A push handle hangs on two flat arms that hook through the 0.76 mm end wall of a tool cabinet. Behind each arm the wall needs backing. Datum: the centre of the arm's slot, on the wall's inner face.

- The wall's slot is 38 mm wide and 13 mm high. The arm, 36 by 4.8 mm, passes through it and turns down inside to 54 mm below the datum.
- M6 screws through wall, backing and arm: 14 and 42 mm below.
- Someone leaning near one end of the handle puts up to 350 N on one arm, up or down, 71 mm outside the wall.
- The cabinet's top is 79.2 mm above. Its flange lies on the wall down to 44 mm above the datum.
- Room: 42 mm to each side, 36 mm inward. Beside the front arm, a lip 27 mm above the datum leaves only 35 mm toward the cabinet's front.
- Oily workshop, indoors. We need 8,000 a year.

The arm twists the wall with 350 N × 71 mm = 25 N·m. Spread over about 200 mm of height, that is a couple of only some 125 N, so the backing should be tall. It is a channel 52 mm wide and 20 mm deep in 1.52 mm DC01, twice the wall's gauge, reaching 240 mm down from the top.

The arm's leg lies between the channel's legs. The web starts 38.5 mm below the top, clear of the flange. The legs run on above it and end in 15 mm feet, which are spot welded to the top, so the load does not rest on the wall alone. Slot and screw holes repeat the wall's.

At 8,000 a year a progressive die pays. The slot's corners are the weak spot: I estimate first yield there at about 175 N an arm. A lean near one end exceeds that, so a load test must show whether the marks stay small.

The part in CadQuery (millimetres):

```python
"""Handle doubler. z = 0 is the underside of the cabinet's top, 79.24 mm above the slot's centre; y = 0 is the wall's inner face."""

import cadquery as cq

SHEET = 0.76
PLATE = 1.52
BEND_R = 1  # inside radius; one thickness in the plate gauge
RELIEF = 2.5
LAP = 15
TRAY = 640
CEILING = TRAY - SHEET
SKIRT = 36  # side flanges of top and bottom
M6_HOLE = 6.6
ARM_W = 36
ARM_Z = 560
SLOT_H = 13
SCREW_DROPS = (14, 42)
DOUBLER_W, DOUBLER_D, DOUBLER_L = 52, 20, 240


def blank_corners(piece, t=PLATE):
    """The edges that run through the thickness of a heavy stamping."""
    return piece.edges("%LINE").filter(lambda e: abs(e.Length() - t) < 0.001)


def footed_channel(t, width, depth, length, flange):
    """Channel, open toward -y, that hangs from z = 0 by a foot on each leg; its web stops short of a pan's flange."""
    x = width / 2
    r = max(t, BEND_R)
    outer = r + t
    channel = (
        cq.Workplane("XY", origin=(0, 0, -length))
        .moveTo(x, -depth)
        .lineTo(x, -outer)
        .tangentArcPoint((-outer, outer))
        .lineTo(-x + outer, 0)
        .tangentArcPoint((-outer, -outer))
        .lineTo(-x, -depth)
        .lineTo(-x + t, -depth)
        .lineTo(-x + t, -outer)
        .tangentArcPoint((r, r))
        .lineTo(x - outer, -t)
        .tangentArcPoint((r, -r))
        .lineTo(x - t, -depth)
        .close()
        .extrude(length - flange - RELIEF)
    )
    foot = (
        cq.Workplane("XZ", origin=(0, -depth, 0))
        .moveTo(x, -length)
        .lineTo(x, -outer)
        .tangentArcPoint((r, r))
        .lineTo(x + LAP, -t)
        .lineTo(x + LAP, 0)
        .lineTo(x + r, 0)
        .tangentArcPoint((-outer, -outer))
        .lineTo(x - t, -length)
        .close()
        .extrude(2 * RELIEF - depth)
    )
    return channel.union(foot).union(foot.mirror("YZ"))


def arm_cutouts():
    """The slot for a handle's arm, and the holes for its screws."""
    return (
        cq.Workplane("XZ", origin=(0, 0, ARM_Z - CEILING))
        .rect(ARM_W + 2, SLOT_H)
        .extrude(PLATE)
        .edges("|Y")
        .fillet(1)
        .pushPoints([(0, -drop) for drop in SCREW_DROPS])
        .circle(M6_HOLE / 2)
        .extrude(PLATE)
    )


# backs the end side behind an arm
doubler = footed_channel(PLATE, DOUBLER_W, DOUBLER_D, DOUBLER_L, SKIRT)
doubler = blank_corners(doubler).fillet(0.8)
doubler = doubler.cut(arm_cutouts())

result = doubler
```
